- Two outer panels of a robot meet in a wide groove at each front corner. This part forms the groove's floor and hides what lies behind.
- The panel edges are arcs about one centre: radius 385 for the side panel, 396 for the front panel.
- Measured from that centre's height, the front panel runs from 22 to 180 mm up. Both its ends curl inward on a 5 mm radius.
- Along its edge the front panel has a nearly flat land, 8 mm wide, and the part stays with this panel for good.
- The side panel's inside lies about 0.5 mm further out than the land's inside. It is lifted off outward in service, so nothing may hook it.
- No load but a finger's push. Both panels are thermoformed ABS.
- 600 a year, for left and right corners.

Forming the groove's floor into the front panel would make a step that locks on the tool. A separate flat strip avoids it, and at both corners it can be the same piece, turned over.

I cut it by laser from 3 mm ABS sheet. The same plastic as the panel bonds well and matches it in colour and thermal growth.

The strip is a slice of a ring between radii of 380 and 402 mm. Of its 22 mm width, 11 mm are the visible floor and 6 mm lap onto the front panel's 8 mm land, where it is bonded. The other 5 mm reach under the side panel, so no gap shows even if that panel sits a little off. As the side panel lies further out, it clears the strip and lifts away freely.

The height is 146 mm, which stops 6 mm short of the front panel at each end and stays clear of the 5 mm curls.

CAD program (CadQuery, mm):

```python
"""Front strip."""

import cadquery as cq

SKIN = 3
TOP = 382
HEM = 48
SLOT_HIGH = 224
BUMPER_TOP = 176
BAND_LOW = 334
SEAM_GAP = 1.5
SEAM_R, SEAM_X, SEAM_Z = 385, 229, 202  # the bowed edges of the side skins: radius and waist
GROOVE, BUMPER_GROOVE = 11, 14  # from there to the end skins
STRIP_LAP = 6
FRONT = ((224, 340, 280, 195), (303, 335, 275, 192), (382, 324, 265, 187))
BUMPER = ((48, 344, 286, 188), (112, 349, 290, 192), (176, 350, 291, 194))
REAR = ((48, 338, 290, 201), (200, 346, 296, 205), (382, 334, 283, 196))


def groove_of(rows):
    return BUMPER_GROOVE if rows is BUMPER else GROOVE


def way_of(rows):
    return 1 if rows is REAR else -1


STRIPS = {"front": (FRONT, SLOT_HIGH + 6, TOP - 6, 5), "bumper": (BUMPER, HEM + 1, BUMPER_TOP - 8, 6), "band": (REAR, BAND_LOW, TOP - 6, -0.8), "corner": (REAR, HEM + 1, BAND_LOW - SEAM_GAP, 5)}


def seam_strip(rows, low, high, under, t=SKIN):
    """Flat, with y the height above the ground; the centre of the panels' arcs lies at y = 202."""
    window = (
        cq.Workplane("XY")
        .center(way_of(rows) * SEAM_X, (low + high) / 2)
        .rect(200, high - low)
        .extrude(t)
    )
    return (
        cq.Workplane("XY")
        .center(way_of(rows) * (SEAM_X - SEAM_R), SEAM_Z)
        .circle(SEAM_R + groove_of(rows) + STRIP_LAP)
        .circle(SEAM_R - under)
        .extrude(t)
        .intersect(window)
    )


result = seam_strip(*STRIPS["front"])
```
